A palletizing robot keeps its load level through two rods. They meet at a link that swings on the elbow's shaft; please design that link.

Datum: the elbow's axis, x forward, z up, and distances outward from the robot's mid-plane.
- Shaft: 45 mm across from 135 to 161, then 40 mm to 221.5, ending at 236. Two taper bearings, 40 × 68 × 19, lie at 161–180 and 206–225. The shaft's nut behind them is 58 mm across.
- The lower arm's ear ends at 146.
- Lower rod: pivot at x −260, z 150. Its pin points outward, and its collar seats at 212.
- Upper rod: pivot at x 240, z 180. Its pin points inward, and its collar seats at 170.
- Both pins have a 30 mm pilot and an M24 × 1.5 thread, 36 deep in all.
- Each rod's bearing has its middle 23 mm from the collar's seat. A washer 72 mm across lies between boss and rod.

Each rod pushes or pulls with up to 8 kN. Grease must stay in and hose water out. 1,200 a year.

Three bosses at different depths, joined by a web, are a natural casting. Ductile iron stands the reversing load, and threads can be cut straight into it.

The web is 34 mm thick and centred 191 mm out. The rods pull on opposite sides, 46 and 42 mm from the middle of the hub's bearings. An opening between the bosses leaves bars along the edges. The parting lies in the web's middle, with 1.5° of draft both ways.

The hub is 114 mm across and runs from 150 to 250 mm, which leaves 4 mm to the ear. One straight bore for the 68 mm cups goes through it, so both seats are in line. Circlips in two grooves are their shoulders. There is room for a lip seal inside, and a recess of 90 × 8 mm outside takes a cover.

The rods' bosses are 78 mm across. The front one is spot-faced behind to leave 36 mm, the length of the pin's root.

CAD program (build123d, mm):

```python
"""Triangle. The origin lies on the elbow's axis in the robot's mid-plane; outward is -y."""

import math
from functools import cache
from typing import NamedTuple
from build123d import *

class Round(NamedTuple):
    """A circle that an outline wraps. Its other points are corners (u, v, radius). Outlines run anticlockwise."""
    u: float
    v: float
    r: float


class Facing(NamedTuple):
    """Round machined faces, d across, that look along way; high is the most metal that stands over them."""
    at: list
    way: tuple
    d: float
    inner: float = 0
    high: float = 4


class Seat(NamedTuple):
    """A stepped bore with a lead-in: steps are (diameter, depth), the last tapped if there is a pitch; groove is (diameter, floor's depth, width)."""
    at: tuple
    way: tuple
    steps: list
    cored: float = 0
    pitch: float = 0
    groove: tuple = ()


class LineBore(NamedTuple):
    """Seats of one diameter in two walls, which one pass of the boring bar finishes. Each wall is (from, to) along way from at;
    grooves are (diameter, from, to) for circlips, and faces (diameter, from, to) the stock that a T-slot cutter takes between the walls."""
    at: tuple
    way: tuple
    d: float
    walls: list
    cored: float
    grooves: list = []
    faces: list = []


class Drilling(NamedTuple):
    """Holes d across. With tap, the thread's length, d is the thread; sink is a counterbore (diameter, depth)."""
    at: list
    way: tuple
    d: float
    depth: float
    tap: float = 0
    sink: tuple = ()
    pitch: float = 0
    ream: bool = False
    point: float = 0


class Casting(NamedTuple):
    """A raw casting: its skin, less the rooms that cores form, plus the bosses that stand in those."""
    skin: Part
    rooms: list
    bosses: list = []


REAR_X, REAR_Z = -260, 150  # lower levelling rod, from shoulder and elbow
FRONT_X, FRONT_Z = 240, 180  # upper levelling rod, from elbow and wrist
DRAFT, STOCK, LEAD_IN = 1.5, 3, 0.8
LEAN = math.tan(math.radians(DRAFT))
PITCH = {3: 0.5, 4: 0.7, 5: 0.8, 6: 1, 8: 1.25, 10: 1.5, 12: 1.75, 16: 2, 20: 2.5}
FINE = 1.5  # pitch of the rod pins' threads
TIGHT = 0.06
CIRCLIPS = {68: (71, 2.5), 80: (83.5, 2.5), 90: (93.5, 3)}  # DIN 472, by bore: the groove's diameter and the ring's thickness
CIRCLIP_PLAY = 0.15
TOOLING = 6.8  # holes by which castings are screwed to their fixtures
FORE = (1, 0, 0)
LEFT = (0, 1, 0)
RIGHT = (0, -1, 0)
UP = (0, 0, 1)
HORN_FACE = 212
LINK_MID, LINK_IN, LINK_HUB, LINK_SHOULDERS = -191, -170, (-150, -250), (-180, -206)
LINK_SPAN = sum(LINK_SHOULDERS) / 2  # midway between the triangle's bearings
ROOT = 24


def pin_seat(at, way, depth):
    return Seat(at, way, [(30, 10), (ROOT, depth)], pitch=FINE)


def both_ends(*span):
    """A span that ends in (from, to), and its mirror image."""
    return [span, (*span[:-2], -span[-1], -span[-2])]


def circlip_groove(bore, shoulder):
    """Its ring is the shoulder that a bearing stops on, from above."""
    d, thick = CIRCLIPS[bore]
    return d, shoulder - thick, shoulder + CIRCLIP_PLAY


LINK_CUTS = {
    "inner face": Facing([(0, LINK_HUB[0], 0)], LEFT, 116),
    "outer face": Facing([(0, LINK_HUB[1], 0)], RIGHT, 116),
    "cover": Seat((0, LINK_HUB[1], 0), RIGHT, [(90, 8)], cored=58),
    "hub": LineBore((0, LINK_SPAN, 0), RIGHT, 68 - TIGHT, [(0, LINK_SPAN - LINK_HUB[1] - 8), (LINK_SPAN - LINK_HUB[0], 0)], 58, both_ends(*circlip_groove(68, LINK_SHOULDERS[0] - LINK_SPAN))),
    "rear face": Facing([(REAR_X, -HORN_FACE, REAR_Z)], RIGHT, 84),
    "rear": pin_seat((REAR_X, -HORN_FACE, REAR_Z), RIGHT, 56),
    "front face": Facing([(FRONT_X, LINK_IN, FRONT_Z)], LEFT, 84),
    "front": pin_seat((FRONT_X, LINK_IN, FRONT_Z), LEFT, 45),
    "relief": Facing([(FRONT_X, LINK_IN - 36, FRONT_Z)], RIGHT, 42, high=12),
    "tooling": Drilling([(x, LINK_MID + 18, z) for x, z in ((-195, 138), (182, 158))], LEFT, TOOLING, 37),
}


def tangents(circles):
    """The outward normal of the straight from each circle to the next."""
    normals = []
    for (u0, v0, r0), (u1, v1, r1) in zip(circles, circles[1:] + circles[:1]):
        run = Vector(u1 - u0, v1 - v0)
        way, lean = run.normalized(), (r0 - r1) / run.length
        normals.append(way * lean + Vector(way.Y, -way.X) * math.sqrt(1 - lean * lean))
    return normals


def contour(outline, level=0, inset=0, along="z"):
    """An outline as straights and arcs, square to an axis at that level; (u, v) are the other two axes in their order."""
    normals = tangents([p if isinstance(p, Round) else (p[0], p[1], 0) for p in outline])
    lay = {"x": lambda p: (level, p.X, p.Y), "y": lambda p: (p.X, level, p.Y), "z": lambda p: (p.X, p.Y, level)}[along]
    arcs = []
    for k, point in enumerate(outline):
        before, after, centre, r = normals[k - 1], normals[k], Vector(point[0], point[1]), point[2]
        if not isinstance(point, Round):
            r = math.copysign(r, before.cross(after).Z)
            centre -= (before + after) * (r / (1 + before.dot(after)))
        middle = Vector((after - before).Y, -(after - before).X).normalized() * math.copysign(1, r)
        arcs.append([lay(centre + n * (r - inset)) for n in (before, middle, after)])
    return Wire([edge for k, arc in enumerate(arcs) for edge in (Edge.make_line(arcs[k - 1][2], arc[0]), Edge.make_three_point_arc(*arc))])


def plate(outline, start, end, edge=0, mid=None, along="y", inset=0, lean=LEAN):
    """An outline raised from start to end, drafted away from mid (the parting), its rims rounded by edge or (start's, end's)."""
    mid = start if mid is None else mid
    axis = getattr(Axis, along.upper())
    with BuildPart() as body:
        if len(outline) == 1:
            u, v, r = outline[0]
            levels = sorted({start, mid, end})
            add(turned([(0, levels[0]), *((r - inset - lean * abs(w - mid), w) for w in levels), (0, levels[-1])], {"y": (u, 0, v), "z": (u, v, 0), "x": (0, u, v)}[along], tuple(axis.direction)))
        elif lean:
            loft([Face(contour(outline, w, inset + lean * abs(w - mid), along)) for w in sorted({start, mid, end})], ruled=True)
        else:
            extrude(Face(contour(outline, start, inset, along)), end - start, dir=axis.direction)
        for level, r in zip((start, end), edge if isinstance(edge, tuple) else (edge, edge)):
            if r:
                fillet(body.edges().filter_by_position(axis, level - 0.01, level + 0.01), r)
    return body.part


def turned(profile, at=(0, 0, 0), way=UP):
    """A profile of (radius, height), or (radius, height, corner radius), revolved about way."""
    with BuildPart() as body:
        revolve(section(profile), Axis.Z)
    return body.part if (at, way) == ((0, 0, 0), UP) else body.part.moved(toward(at, way))


def section(profile):
    face = Face(Wire.make_polygon([(r, 0, z) for r, z, *_ in profile]))
    for r, z, corner in [p for p in profile if len(p) == 3]:
        face = face.fillet_2d(corner, [face.vertices().sort_by_distance((r, 0, z))[0]])
    return face


def toward(at, way, across=None):
    """A place whose z is way; its x is forward, up or to the left unless given."""
    return Plane(origin=at, x_dir=across or (FORE if not way[0] else LEFT if way[2] else UP), z_dir=way).location


def blend(part, addition, r):
    """Adds a body to the part that is being built, with a cast fillet along the seam."""
    before = part.part
    add(addition)
    fillet(new_edges(before, addition, combined=part.part), r)


def core_pin(x, z, d, start, end, mid):
    return plate([Round(x, z, d / 2)], start, end, mid=mid)


def cutter(cut):
    """What a facing, seat or drilling takes away, about the z axis."""
    if isinstance(cut, Facing):
        return turned([(cut.inner / 2, 0), (cut.d / 2, 0), (cut.d / 2, cut.high), (cut.inner / 2, cut.high)])
    if isinstance(cut, LineBore):
        r, low, high = cut.d / 2, min(cut.walls)[0], max(cut.walls)[1]
        bore = turned([(0, low), (r + LEAD_IN, low), (r, low + LEAD_IN), (r, high - LEAD_IN), (r + LEAD_IN, high), (0, high)])
        return bore + [rod(*span) for span in cut.grooves + cut.faces]
    if isinstance(cut, Seat):
        steps, mouth = list(cut.steps), cut.steps[0][0] / 2
        if cut.pitch:
            d, depth = steps.pop()
            steps += [(d, depth - 4 * cut.pitch), (d - cut.pitch, depth)]
        if cut.groove:
            d, depth, wide = cut.groove
            steps = [(2 * mouth, depth - wide), (d, depth)] + steps
        profile, top = [(0, 0), (mouth + LEAD_IN, 0)], LEAD_IN
    else:
        drill = cut.d - (cut.pitch or PITCH[cut.d]) if cut.tap else cut.d
        steps = [cut.sink] * bool(cut.sink) + [(cut.d, cut.tap)] * bool(cut.tap) + [(drill, cut.depth)]
        profile, top = [(0, 0)], 0
    for d, depth in steps:
        profile += [(d / 2, -top), (d / 2, -depth)]
        top = depth
    return turned((profile + [(0, -top - getattr(cut, "point", 0))])[::-1])


def machine(cuts):
    """Takes the cuts from the part that is being built."""
    tools = [(cutter(cut), cut) for cut in cuts.values()]
    add([toward(at, cut.way) * tool for tool, cut in tools for at in ([cut.at] if isinstance(cut, (Seat, LineBore)) else cut.at)], mode=Mode.SUBTRACT)


def pour(casting):
    """Starts the part that is being built from a raw casting."""
    add(casting.skin)
    add(casting.rooms, mode=Mode.SUBTRACT)
    if casting.bosses:
        add(casting.bosses)


@cache
def triangle_casting():
    with BuildPart() as skin:
        add(plate([Round(0, 0, 30), Round(FRONT_X, FRONT_Z, 22), Round(REAR_X, REAR_Z, 26)], LINK_MID - 17, LINK_MID + 17, mid=LINK_MID))
        add(plate([(2, 9, 110), (204, 160, 16), (-208, 136, 16)], LINK_MID - 17, LINK_MID + 17, mid=LINK_MID, lean=-LEAN), mode=Mode.SUBTRACT)
        fillet([e for face in skin.faces().filter_by(Axis.Y) for e in face.edges()], 10)
        blend(skin, plate([Round(0, 0, 57)], LINK_HUB[1] - STOCK, LINK_HUB[0] + STOCK, 6, LINK_MID), 6)
        blend(skin, plate([Round(REAR_X, REAR_Z, 39)], -HORN_FACE - STOCK, LINK_IN + 4, 3, LINK_MID), 3.5)
        blend(skin, plate([Round(FRONT_X, FRONT_Z, 39)], -HORN_FACE - 4, LINK_IN + STOCK, (4, 3), LINK_MID), 3.5)
    return Casting(skin.part, [core_pin(0, 0, 60, LINK_MID - 110, LINK_MID + 90, LINK_MID)])


def rod(d, start, end, x=0, y=0):
    return Solid.make_cylinder(d / 2, end - start, Plane((x, y, start)))


with BuildPart() as link:
    pour(triangle_casting())
    machine(LINK_CUTS)

result = link.part
```
